Inside a fan drive's cast housing, the earthed floor must be insulated in case a mains wire or loose part touches it. The floor is flat to 77 mm radius from the fan's axis, but a raised block covers it beyond x = 18 mm from y = -20 to 10, another lies beyond y = -45 from x = -24 to 24, and a third, under the cable glands, beyond x = -47 from y = -34 to 34. Screw bosses 9 mm across stand at (-43, 44), (-43, -39), (44, 53), (32, -65), (-32, -65) and (-60, -44), the last four with a rib running out to the wall. It sees up to about 400 V, warm air and no load, and 4,000 are used each year.

Nothing pulls on this piece, so a self-adhesive film is enough. Polyester, 0.25 mm thick, withstands far more than 400 V and bears the warmth. A steel-rule die cuts it in one stroke.

The outline is a 76 mm radius circle, 1 mm inside the flat floor, so that the edge does not ride up the corner and peel. Two straight cuts, at x = -35 and y = -43, would clear the left-hand bosses, the glands and the lower block with one edge each. That is simpler to cut and place than a hole round every boss, but it leaves bare a 12 mm wide strip along the block under the glands and three corners of the floor beside the blocks, each 30 mm or more across, where a mains wire or loose part can still touch earthed metal. So the film fills these corners too, and its outline follows the blocks, bosses and ribs. It leaves out only the tongues under 5 mm wide between the lower block or the one under the glands and the bosses next to them, which would tear or peel.

Notches with rounded corners, 32, 50 and 70 mm wide, go round the three blocks with about 1 mm to spare. A 12 mm slot does the same for each of the four bosses with a rib. It runs out to the edge because the rib does, so the film can be laid straight down. The other two bosses pass through 12 mm holes; the one at (-43, -39) opens into the notch beside it.

CAD program (CadQuery, mm):

```python
"""Liner. The origin is on the fan's axis and +z points into the housing's floor: the adhesive is on the face at z = FILM."""

import math
import cadquery as cq

STOCK = 0.4
WALL = 3
BOARD_SCREWS = ((-43, -39), (-43, 44), (-32, -65), (32, -65), (44, 53))  # all but the first two have ribs
EARTH = (-60, -44)
MODULE = (48, -5)
PEDESTAL = 104.5
GAP_FACE = 100.4
GLAND_Z = 108
FILM = 0.25
FILM_R = 76
MODULE_WELL = (0, 22, MODULE[1], 22, PEDESTAL + WALL, PEDESTAL - STOCK)
BOOST_WELL = (-90, 49, 0, 40, GAP_FACE + WALL, GAP_FACE)
GLAND_WELL = (180, 51, 0, 60, GLAND_Z + STOCK, GLAND_Z - WALL)
# Corner and size of the cuts that take away tongues under 5 mm wide between blocks and bosses
TONGUES = ((-32, -80, 64, 20), (-80, -44, 24, 10), (-48.5, -39, 5.5, 5.5))


def window(angle, start, side, width, *_):
    """What a block takes from the film."""
    return (
        cq.Workplane("XY")
        .center(start - WALL + 38, side)
        .rect(80, width + 2 * WALL + 4)
        .extrude(FILM)
        .edges("|Z")
        .fillet(6)
        .rotate((0, 0, 0), (0, 0, 1), angle)
    )


def notch(x, y):
    """What a boss and its rib take from the film."""
    return (
        cq.Workplane("XY", origin=(x, y, 0))
        .transformed(rotate=(0, 0, math.degrees(math.atan2(y, x))))
        .center(10, 0)
        .slot2D(20 + 12, 12)
        .extrude(FILM)
    )


def tongue(x, y, length, width):
    return (
        cq.Workplane("XY", origin=(x, y, 0))
        .rect(length, width, centered=False)
        .extrude(FILM)
    )


holes = cq.Workplane("XY").pushPoints(BOARD_SCREWS[:2]).circle(12 / 2).extrude(FILM)

liner = cq.Workplane("XY").circle(FILM_R).extrude(FILM).cut(holes)
for cutter in (
    *[window(*well) for well in (MODULE_WELL, BOOST_WELL, GLAND_WELL)],
    *[notch(*place) for place in (*BOARD_SCREWS[2:], EARTH)],
    *[tongue(*sizes) for sizes in TONGUES],
):
    liner = liner.cut(cutter)

result = liner
```
